In this fan motor the outside turns. The part wanted is the turning shell: it carries the magnets, completes their magnetic circuit and drives the impeller. Measure from its open rim, along the axis.

- Six magnets of outer radius 33.85 are glued inside, from 8 to 44 mm.
- A steel ring of 71.52 mm bore is pressed on the outside and grips from 15 to 30 mm.
- A steel bush carrying the shaft meets the closed end from inside, on a 16 mm circle at 58.3 mm. Its head is 31 mm across.
- The fixed stator reaches 52 mm at its highest.
- The rim turns inside a fixed collar of 75 mm bore, which overlaps it by 4 mm.
- Cooling air must pass through the closed end.
- 0.33 N m at 4,100 rpm; tested at 5,280 rpm; damp air.
- 50,000 pieces a year.

The magnets need steel behind them, and the shell must be closed at one end. That suggests a deep-drawn cup, in 2 mm DC01. Turning it from bar would waste most of the metal.

The bore is 68 mm, which leaves 0.15 mm for glue round the magnets. The end is gently domed, and the corner has a 10 mm inside radius, five times the sheet, so that it draws without tearing.

A drawn wall isn't true enough for a press fit. The outside is therefore turned to 71.6 mm from the rim to 30.5 mm, which leaves a 1.8 mm wall and makes the ring 0.08 mm tight. A short taper at the rim leads the ring on.

Six shield-shaped openings, 13 by 10.5 mm, are pierced in the end for cooling air. They start at radius 14.5, outside the bush's 16 mm circle, and leave about 9.4 mm of steel between neighbours. Zinc and paint keep off rust, with the fits masked.

The model, in CadQuery:

```python
"""Rotor cup, closed end up. The open rim lies at z = 8, so each z here is 8 more than the height from the rim."""

import math

import cadquery as cq

CUP_R, CUP_T, CUP_TOP, CUP_DOME, CUP_CORNER = 36, 2, 68.5, 150, 12
VENTS, VENT_IN, VENT_OUT, VENT_W, VENT_NOSE, VENT_CORNER = 6, 14.5, 27.5, 10.5, 4.8, 1
CUP_RIM = 8
CUP_SEAT_R = 35.8
CUP_SEAT_Z = 38.5
LEAD_IN = 0.5


def cup_form(inset=0, rim=CUP_RIM):
    """The solid within the cup's outside, or within a skin so far inside it."""
    # the corner's arc is tangent to both the wall and the dome
    corner_r = CUP_R - CUP_CORNER
    reach = CUP_DOME - CUP_CORNER
    rise = math.sqrt(reach**2 - corner_r**2)
    dome_z = CUP_TOP - CUP_DOME
    scale = (CUP_DOME - inset) / reach
    return (
        cq.Workplane("XZ")
        .moveTo(0, rim)
        .lineTo(CUP_R - inset, rim)
        .lineTo(CUP_R - inset, dome_z + rise)
        .tangentArcPoint((corner_r * scale, dome_z + rise * scale), relative=False)
        .tangentArcPoint((0, CUP_TOP - inset), relative=False)
        .close()
        .revolve(360, (0, 0, 0), (0, 1, 0))
    )


def vent():
    shield = (
        cq.Sketch()
        .polygon([(VENT_OUT, -VENT_W / 2), (VENT_OUT, VENT_W / 2),
                  (VENT_IN, VENT_NOSE), (VENT_IN, -VENT_NOSE), (VENT_OUT, -VENT_W / 2)])
        .vertices("<X").fillet(VENT_NOSE)
        .reset()
        .vertices(">X").fillet(VENT_CORNER)
        .reset()
    )
    return cq.Workplane("XY").placeSketch(shield).extrude(CUP_TOP)


cup = cup_form().cut(cup_form(CUP_T))

shield_vent = vent()
for i in range(VENTS):
    cup = cup.cut(shield_vent.rotate((0, 0, 0), (0, 0, 1), 90 + i * 360 / VENTS))

seat = (
    cq.Workplane("XZ")
    .polyline([(CUP_SEAT_R - LEAD_IN, CUP_RIM), (CUP_R + 1, CUP_RIM), (CUP_R + 1, CUP_SEAT_Z),
               (CUP_SEAT_R, CUP_SEAT_Z), (CUP_SEAT_R, CUP_RIM + 3 * LEAD_IN)])
    .close()
    .revolve(360, (0, 0, 0), (0, 1, 0))
)

result = cup.cut(seat)
```
